- Closes the front of a four-pole, 690 V changeover switch, parts the eight poles of its two sides, ties its four bases together and carries the snap drive.
- Datum: shaft axis, x right, y up; depths behind the front face.
- Bases: 299 wide together, rims 7 deep, pole centres x = ±20, ±56, ±92, ±130.75. Screws come from behind at (±38, ±30.5) and (±74, ±30.5), 26 deep. The outer bases only hang on hooks.
- Arc chutes, topped 30.5 deep, need holding down.
- Terminal covers, 2.5 thick, slide in over the rims from above and below.
- Selector: 16 mm rear journal.
- Rockers: headed spindles at (49, −5) and (−49, 5), each stopped after 90°. Their 6 mm cam pins, on a radius of 22, drive slides that run 17.5 deep on 5 mm needles, the outer ones caged out to x = ±119.7. Their 6 mm drive pins, on a radius of 10, reach forward into the cover.
- Snap springs: 425 N each on pivots at (±108.7, 0).
- A coupling cover, 223 × 51, closes the drive. Its 2.9 mm screws come from behind at (80, 18.5), (102, 18.5), (−80, −18.5) and (−102, −18.5), with their heads seated 3 deep. Its two 6 mm guide pins stand on the plate at (38, −2.4) and (−38, 2.4).
- The press takes 350 mm; 10,000 a year.

One plate has to hold four bases and a drive in line without adjustment, so bearing, pivots and stops are all formed in a single moulding. It is 299 mm long, within the press's 350. Flame-retardant glass-filled polyamide insulates and is stiff.

- A trough, 220 × 47 and 14.5 deep, takes the rockers. Its floor has curved slots, 6.7 wide, for the cam pins; its back is the track for the slides.
- Walls 4 thick across the trough stop the rockers as the contacts close; the slots' ends stop the cam pins as they open.
- The selector's journal turns in a blind bore 9 long, with 0.2 play.
- Each spring pivot is a 7.1 mm post, joined along its outer side to the trough's end wall, which backs it against the spring's 425 N. Its strength is to be tested.
- Behind, seven bulkheads 2.2 thick part the poles, and ribs end 0.2 mm above the chutes.
- Eight bosses take the bases' screws; four more, in the trough, pass the cover's. The plate's edge keeps the outer bases on their hooks.

The part in FreeCAD (millimetres):

```python
"""Front plate. z runs forward from the back of the bases; the front face is at z = 75.5."""

import FreeCAD as App
import Part
from FreeCAD import Vector
from math import cos, radians, sin, tan

DRAFT, WALL = 0.5, 2.5
BODY_W, SINGLE_W, PITCH = 112, 37.5, 36
PANEL_H = 88.5
DEPTH = 75.5
STEP = 4.5
WIDTH, RIM = 2 * (BODY_W + SINGLE_W), DEPTH - STEP - WALL
BODY_X, SINGLE_X = BODY_W / 2, BODY_W + SINGLE_W / 2
TRIPLE = (-PITCH, 0, PITCH)
POLES = [BODY_X + x for x in TRIPLE] + [SINGLE_X]
RIB = 2.2
DECK = 49.5
DECK_H = 70
TUBE_Y = 30.5
CATCH_Y = 30
STOP_WALL = 4
COPPER = 4
BAR_Z = 11
BAR_TOP = BAR_Z + COPPER
CHUTE_W = 24.4
CHUTE_H = 30
PARTITIONS = [(a + b) / 2 for a, b in zip(POLES, POLES[1:])]
PIN = 6
EYE = 12
SPINDLE_HEAD = 9
SPINDLE_Z = 59.5
TROUGH_L, TROUGH_H, TROUGH_BACK, TROUGH_FLOOR = 220, 47, 58, 61
ROCKER_X = 49
ROCKER_Y = -5
ROCKER_Z = 65.2
SWING = 90
DRIVE_R = 10
DRIVE_ANGLE = 15
CAM_R = 22
CAM_ANGLE = 47
ANCHOR_D = 7
ANCHOR_X = 108.7
KEEPER_X, KEEPER_Y, KEEPER_L, KEEPER_T = 115.5, 6, 9, 1.5
SLIDE_W = 35
SLIDE_Y = 5
TRAY_T = 2
JOURNAL_D = 16
PLAY = 0.2
SLIDER_Z = DEPTH + TRAY_T
GEARBOX_SCREWS = (80, 102), 18.5
CENTRE = [(0, 0)]
Z_AXIS = Vector(0, 0, 1)


def spoke(r, angle):
    return Vector(r * cos(radians(angle)), r * sin(radians(angle)), 0)


def both(x, y):
    """A place on the right side, and the same on the left."""
    return [(x, y), (-x, -y)]


def four(x, y, about=(0,)):
    """A place and its mirror images, about each of the given x."""
    return sorted({(x0 + i * x, j * y) for x0 in about for i in (1, -1) for j in (1, -1)})


def arc(centre, r, start, end):
    return Part.Arc(*[centre + spoke(r, angle) for angle in (start, (start + end) / 2, end)])


def rectangle(w, h, z, r=0):
    """The outline of a rectangle at height z, with corners of radius r."""
    x, y = w / 2 - r, h / 2 - r
    corners = [Vector(x, y, z), Vector(-x, y, z), Vector(-x, -y, z), Vector(x, -y, z)]
    if not r:
        return Part.makePolygon(corners + corners[:1])
    arcs = [arc(corner, r, 90 * i, 90 * i + 90) for i, corner in enumerate(corners)]
    edges = []
    for a, b in zip(arcs, arcs[1:] + arcs[:1]):
        edges += [a.toShape(), Part.LineSegment(a.EndPoint, b.StartPoint).toShape()]
    return Part.Wire(edges)


def inset(z0, z1):
    """How far the draft brings a side in from z0 to z1."""
    return abs(z1 - z0) * tan(radians(DRAFT))


def blocks(places, w, h, z0, z1, r=0):
    """Drafted ribs, pads or pockets, w x h at z0."""
    d = inset(z0, z1)
    end = rectangle(w - 2 * d, h - 2 * d, z1, r - d if r else 0)
    block = Part.makeLoft([rectangle(w, h, z0, r), end], True, True)
    return [block.translated(Vector(x, y, 0)) for x, y in places]


def rounds(places, d, z0, z1):
    """Drafted bosses or cored holes, d across at z0."""
    return [
        Part.makeCone(d / 2, d / 2 - inset(z0, z1), abs(z1 - z0), Vector(x, y, z0), Vector(0, 0, z1 - z0))
        for x, y in places
    ]


def holes(places, d, z0, z1):
    return [Part.makeCylinder(d / 2, z1 - z0, Vector(x, y, z0)) for x, y in places]


SPINDLES = both(ROCKER_X, ROCKER_Y)
BUFFER = Vector(*SPINDLES[0], 0).dot(spoke(1, CAM_ANGLE)) - (EYE + STOP_WALL) / 2  # from the shaft to the middle of the wall that stops a rocker
COVER_SCREWS = [place for x in GEARBOX_SCREWS[0] for place in both(x, GEARBOX_SCREWS[1])]


def arc_slots(radius, start, width, z0, z1):
    """The slots in which the rockers' pins swing."""
    end = start + SWING
    outlines = []
    for z, r in ((z0, width / 2), (z1, width / 2 - inset(z0, z1))):
        centre = Vector(*SPINDLES[0], z)
        arcs = [
            arc(centre, radius + r, start, end),
            arc(centre + spoke(radius, end), r, end, end + 180),
            arc(centre, radius - r, end, start),
            arc(centre + spoke(radius, start), r, start + 180, start + 360),
        ]
        outlines.append(Part.Wire([a.toShape() for a in arcs]))
    slot = Part.makeLoft(outlines, True, True)
    return [slot, slot.rotated(Vector(0, 0, 0), Z_AXIS, 180)]


under, poles = DEPTH - WALL, POLES + [-x for x in POLES]
tubes = four(PITCH / 2, TUBE_Y, (BODY_X, -BODY_X))
plate = blocks(CENTRE, WIDTH, PANEL_H, DEPTH, RIM)[0]
plate = plate.cut(blocks(CENTRE, WIDTH - 2 * WALL, PANEL_H - 2 * WALL, RIM, under))
plate = plate.cut(blocks(four(0, DECK_H / 2 + 9.9), WIDTH + 10, 20, RIM, RIM + WALL + 0.1))

# Behind: catches for the terminal covers, ribs on the arc chutes, bulkheads that shut each pole off, screw bosses
catches = blocks(four(0, CATCH_Y), WIDTH - WALL, 2, under, RIM + WALL + 0.1)
ribs = blocks(four(CHUTE_W / 2 - 1.5, DECK_H / 2 - 5.6, poles), 2, 11, under, BAR_TOP + CHUTE_H + 0.2)
bulkheads = blocks(CENTRE + [place for x in PARTITIONS for place in both(x, 0)], RIB, DECK_H - 0.7, under, DECK)
plate = plate.fuse(catches + ribs + bulkheads).removeSplitter()
plate = plate.cut(blocks(both(PARTITIONS[1], SLIDE_Y), BODY_W, SLIDE_W + 0.6, DECK, TROUGH_BACK))
plate = plate.fuse(rounds(tubes, 7.5, under, DECK)).removeSplitter()
plate = plate.cut(rounds(tubes, 2.95, DECK, under - 2))
keepers = blocks(four(KEEPER_X, KEEPER_Y), KEEPER_L, KEEPER_T, under, TROUGH_BACK)  # ribs that shut the outer needles in their cages

# The trough for the snap mechanisms, with the selector's rear bearing
trough = blocks(CENTRE, TROUGH_L + 2 * WALL, TROUGH_H + 2 * WALL, under, TROUGH_BACK, r=3)
plate = plate.fuse(keepers + trough).removeSplitter()
plate = plate.cut(blocks(CENTRE, TROUGH_L + 0.1, TROUGH_H, DEPTH, TROUGH_FLOOR, r=1))
plate = plate.fuse(rounds(CENTRE, JOURNAL_D + 2 * WALL, TROUGH_FLOOR, under - 3)).removeSplitter()
plate = plate.cut(rounds(CENTRE, JOURNAL_D + PLAY, SLIDER_Z, TROUGH_FLOOR))

# the rockers' arms strike these as the contacts close; the guide pins stand on them
walls = blocks(both(BUFFER, 0), STOP_WALL, 2 * BUFFER + 18, TROUGH_FLOOR, DEPTH)
walls += blocks(both(0, BUFFER), 2 * BUFFER, WALL, TROUGH_FLOOR, DEPTH)
room = blocks(CENTRE, TROUGH_L, TROUGH_H + WALL, TROUGH_FLOOR, DEPTH)[0]
walls = [wall.rotated(Vector(0, 0, 0), Z_AXIS, CAM_ANGLE).common(room) for wall in walls]
plate = plate.fuse(walls).removeSplitter()

plate = plate.fuse(rounds(both(ANCHOR_X, 0), ANCHOR_D + 0.1, TROUGH_FLOOR, DEPTH)).removeSplitter()
plate = plate.cut(rounds(both(ANCHOR_X + 0.3, 0), 2.4, TROUGH_BACK, DEPTH - 3))
plate = plate.fuse(rounds(SPINDLES, SPINDLE_HEAD + 2 * WALL, TROUGH_FLOOR, ROCKER_Z - 0.3)).removeSplitter()
plate = plate.cut(rounds(SPINDLES, SPINDLE_HEAD + 0.2, ROCKER_Z, SPINDLE_Z))
drive_ribs = arc_slots(DRIVE_R, DRIVE_ANGLE, 2, TROUGH_FLOOR, ROCKER_Z - 0.3)  # this rib and its like in the coupling cover shut the drive pin in
plate = plate.fuse(drive_ribs).removeSplitter()
plate = plate.cut(arc_slots(CAM_R, CAM_ANGLE + 0.9, PIN + 0.7, TROUGH_FLOOR, TROUGH_BACK))
screw_bosses = [place for x in GEARBOX_SCREWS[0] for place in both(x, GEARBOX_SCREWS[1] + 1.2)]
plate = plate.fuse(blocks(screw_bosses, 9.4, 11.8, TROUGH_FLOOR, DEPTH, r=2)).removeSplitter()
plate = plate.cut(rounds(COVER_SCREWS, 6.2, TROUGH_BACK, DEPTH - 3))
plate = plate.cut(holes(COVER_SCREWS, 3.2, DEPTH - 3, DEPTH))

result = plate.removeSplitter()
Part.show(result)
```
